- Purpose: bridges a plug-in joint in a toy vehicle's frame, so that the joint cannot pull apart or sag.
- Datum: midway between two parallel pins, at x = -8 and x = +8.
- Layer: 8 mm deep. The pins enter from the inner side. Their shanks are 4.8 mm with 4.93 mm friction pads.
- The pins' 5.2 mm lips open 7.2 mm into the layer and must catch without standing out of it.
- Next to one pin, a neighbour's round end of 3.7 mm radius is centred 8 mm away, in the same layer.
- Worst load: 8 N at one pin, square to both the pins and x, with a motor stalled.
- The piece should also serve other models on an 8 mm hole grid.
- 80,000 a year, indoor use.

The pins are 16 mm apart, so on the grid this is a three-hole bar with its middle hole free for other models. It is 23.4 mm long, 7.4 mm wide and 7.8 mm thick. The round ends clear the neighbouring bar by 0.6 mm. Each hole is 4.9 mm, with counterbores 6 mm wide and 0.7 mm deep at both faces, where the pins' lips open out of the way.

Strength is no issue. A load at one pin bends the bar most at the other pin's hole: 8 N × 16 mm gives at most 128 N mm, about 2.8 MPa in ABS that carries some 40.

Solid plastic between the holes would sink and cool slowly, so waisted pockets 2.9 mm deep from each face leave a 2 mm web. Sides draft 0.6 degrees from mid-height. A plain two-plate injection mould makes it, without side cores.

CAD program (FreeCAD, mm):

```python
"""Beam 3."""

import math
import FreeCAD as App
import Part
from FreeCAD import Vector

PITCH = 8
PLAY = 0.1  # each element is this much short of its room at each face
BEAM_W = 7.4
BEAM_T = PITCH - 2 * PLAY
HOLE_D = 4.9
RECESS_D, RECESS_H = 6, 0.7  # counterbore for a pin's collar or lip
POCKET_R, POCKET_W, POCKET_H = 3.6, 5.2, 2.9  # waisted pocket between two holes
POCKET_FILLET = 0.25
DRAFT = 0.6


def mirrored(shape):
    return shape.mirror(Vector(0, 0, 0), Vector(0, 0, 1))


def turned(*points):
    """The solid of revolution about z through (radius, z) points."""
    corners = [Vector(x, 0, z) for x, z in points]
    profile = Part.Face(Part.makePolygon(corners + corners[:1]))
    return profile.revolve(Vector(0, 0, 0), Vector(0, 0, 1), 360)


def pin_hole():
    """Standard pin hole about z = 0, with its counterbores."""
    r, wide, end, step = HOLE_D / 2, RECESS_D / 2, BEAM_T / 2, BEAM_T / 2 - RECESS_H
    mouth = [(r, step - 0.3), (r + 0.04, step), (wide - 0.05, step), (wide + 0.02, end)]
    foot = [(x, -z) for x, z in reversed(mouth)]
    return turned((0, -end), *foot, *mouth, (0, end))


def pocket_outline(inset, z):
    """The pocket's waisted outline with rounded corners, drawn in by inset."""
    reach = POCKET_R + POCKET_FILLET
    cy = POCKET_W / 2 - POCKET_FILLET
    cx = PITCH / 2 - math.sqrt(reach**2 - cy**2)
    r = POCKET_FILLET - inset
    waist = PITCH / 2 - POCKET_R - inset
    low, high = -math.asin(cy / reach), math.pi / 2
    mid = (low + high) / 2

    def corner(sx, sy, angle):
        return Vector(sx * (cx + r * math.cos(angle)), sy * (cy + r * math.sin(angle)), z)

    edges = []
    for s in (1, -1):
        edges += [
            Part.Arc(corner(s, -s, low), Vector(s * waist, 0, z), corner(s, s, low)).toShape(),
            Part.Arc(corner(s, s, low), corner(s, s, mid), corner(s, s, high)).toShape(),
            Part.LineSegment(corner(s, s, high), corner(-s, s, high)).toShape(),
            Part.Arc(corner(-s, s, high), corner(-s, s, mid), corner(-s, s, low)).toShape(),
        ]
    return Part.Wire(edges)


def beam_pocket():
    """The upper pocket, open at the beam's top face."""
    top = BEAM_T / 2
    inset = POCKET_H * math.tan(math.radians(2 * DRAFT))
    return Part.makeLoft([pocket_outline(0, top), pocket_outline(inset, top - POCKET_H)], True, True)


def slot_outline(length, r, z):
    """A slot about the z axis, with length between its end centres."""
    x = length / 2
    return Part.Wire([
        Part.LineSegment(Vector(-x, -r, z), Vector(x, -r, z)).toShape(),
        Part.Arc(Vector(x, -r, z), Vector(x + r, 0, z), Vector(x, r, z)).toShape(),
        Part.LineSegment(Vector(x, r, z), Vector(-x, r, z)).toShape(),
        Part.Arc(Vector(-x, r, z), Vector(-x - r, 0, z), Vector(-x, -r, z)).toShape(),
    ])


def row(count):
    return [(k - (count - 1) / 2) * PITCH for k in range(count)]


def beam(count):
    """A straight beam along x; its holes lie along z."""
    length, top = (count - 1) * PITCH, BEAM_T / 2
    inset = top * math.tan(math.radians(DRAFT))
    half = Part.makeLoft(
        [slot_outline(length, BEAM_W / 2, 0), slot_outline(length, BEAM_W / 2 - inset, top)], True, True
    )
    part = half.fuse(mirrored(half)).removeSplitter()

    hole = pin_hole()
    for x in row(count):
        part = part.cut(hole.translated(Vector(x, 0, 0)))

    upper = beam_pocket()
    lower = mirrored(upper)
    for x in row(count - 1):
        for pocket in (upper, lower):
            part = part.cut(pocket.translated(Vector(x, 0, 0)))
    return part.removeSplitter()


result = beam(3)
Part.show(result)
```
